A flail rotor needs a roof that catches what it throws. Datum: the rotor's axis, with the cutting head level.

The knives swing at a radius of 134 mm and 39 m/s. Side plates close both ends, their inner faces 495 mm from the middle, and are welded to this part. Rubber flaps, 974 mm wide, hang from its front and rear edges. Each is held by seven M8 bolts, 155 mm apart, in a row 19 mm from the edge. With the head down, the machine's tracks come to 199 mm behind the axis, about level with it. The drive motor's axis is 274 mm from the rotor's, up and back at 130 degrees from forward, and its body needs a radius of 65 mm. To take the belts, the motor slides 21 mm toward the rotor; there it needs only the 53 mm that it and its plate reach toward the rear upper side of this part. Two lifting webs, 192.5 mm either side of the middle, are welded to the back and carry the head, about 80 kg.

Wet grass clings inside. Yearly need: 150.

A rolled arc would follow the knives, but flat facets are cheaper to fold and give the webs and flaps straight seats. Four bends in one 990 mm wide blank make five facets.

The top facet is 187 mm above the axis. The rear upper one slopes at 190 mm from it, under the motor, where a square corner would hit the motor's body. With the motor slid in, its axis is 59 mm from this facet, which leaves 6 mm of air. The back reaches at most 190 mm behind the axis and so clears the tracks. Inside, the knives clear the sheet by at least 45 mm everywhere, which leaves room for the cut grass to pass over the rotor.

The sheet is 2.5 mm S235, which welds easily to the side plates. The facets and bends stiffen it between them. Whether it stops a thrown knife or stone is for the thrown-object test.

Fourteen 9 mm holes take the flap bolts. The edges are brushed to a 0.3 mm break before painting.

The part in build123d (millimetres):

```python
"""Hood."""

import math
from build123d import *

UP = (Align.CENTER, Align.CENTER, Align.MIN)
CLEAR = {4: 4.5, 6: 6.6, 8: 9, 10: 11, 12: 13}
EDGE_BREAK = 0.3  # brushed by hand onto the cut edges of the large outer plates, which no tumbler takes
HEAD_HALF = 495
HOOD_T = 2.5
HOOD = [(255, 38), (232, 100), (103, 187), (-56, 187), (-190, 110), (-183, 5)]  # its back clears the tracks with the idlers run right out
FLAP_LAP = 19
FLAP_BOLT_YS = [155 * k for k in range(-3, 4)]


def aim(at, way, x=None):
    """A place whose z axis points along way."""
    return Plane(at, x_dir=x, z_dir=way).location


def corners(points, radii, close):
    """Lines through the points, with an arc of that radius at each corner."""
    points, runs = [Vector(*p) for p in points], []
    for k, (p, r) in enumerate(zip(points, radii)):
        if r and (close or 0 < k < len(points) - 1):
            a, b = (points[k - 1] - p).normalized(), (points[(k + 1) % len(points)] - p).normalized()
            half = math.radians(a.get_angle(b)) / 2
            runs.append([p + a * (r / math.tan(half)), p + (a + b).normalized() * (r / math.sin(half) - r), p + b * (r / math.tan(half))])
        else:
            runs.append([p])
    edges = []
    for k, run in enumerate(runs):
        if len(run) == 3:
            edges.append(Edge.make_three_point_arc(*run))
        if (close or k < len(runs) - 1) and (run[-1] - runs[(k + 1) % len(runs)][0]).length > 1e-6:
            edges.append(Edge.make_line(run[-1], runs[(k + 1) % len(runs)][0]))
    return Wire(edges)


def outline(*points):
    """A face through (x, y) or (x, y, corner radius)."""
    face = Face(corners([p[:2] for p in points], [p[2] if len(p) > 2 else 0 for p in points], True))
    return face if face.normal_at().Z > 0 else -face


def folded(points, t, r):
    """The section of a bent sheet: the metal lies left of the line through the points; r is the inner radius."""
    points = [Vector(*p) for p in points]
    ways = [(b - a).normalized() for a, b in zip(points, points[1:])]
    near, far = [], []
    for p, a, b in zip(points, [ways[0], *ways], [*ways, ways[-1]]):
        turn, q = a.cross(b).Z, p + Vector(0, 0, 1).cross(a + b) * (t / (1 + a.dot(b)))
        radii = (0, 0) if abs(turn) < 1e-9 else (r + t, r) if turn > 0 else (r, r + t)
        near.append((p.X, p.Y, radii[0]))
        far.append((q.X, q.Y, radii[1]))
    return outline(*near, *far[::-1])


def cut_edges(plate, t):
    """The edges along both sides of a plate's outline and slots."""
    return plate.edges().filter_by(lambda edge: edge.length > t + EDGE_BREAK and not edge.is_closed)


def flap_place(end, corner):
    """On the hood's outer face, at the flap bolts' line: x down to the hood's edge, z inward."""
    way = Vector(end[0] - corner[0], 0, end[1] - corner[1]).normalized()
    return aim(Vector(end[0], 0, end[1]) - way * FLAP_LAP, way.cross(Vector(0, -math.copysign(1, end[0]), 0)), way)


FLAP_PLACES = [flap_place(HOOD[0], HOOD[1]), flap_place(HOOD[-1], HOOD[-2])]
brushed = True

with BuildPart() as hood:
    extrude(Plane.XZ * folded(HOOD, HOOD_T, 3), amount=HEAD_HALF, both=True)
    with Locations(*[at * Pos(0, y, 0) for at in FLAP_PLACES for y in FLAP_BOLT_YS]):
        Cylinder(CLEAR[8] / 2, HOOD_T, align=UP, mode=Mode.SUBTRACT)
    if brushed:
        chamfer(cut_edges(hood, HOOD_T), EDGE_BREAK)

result = hood.part
```
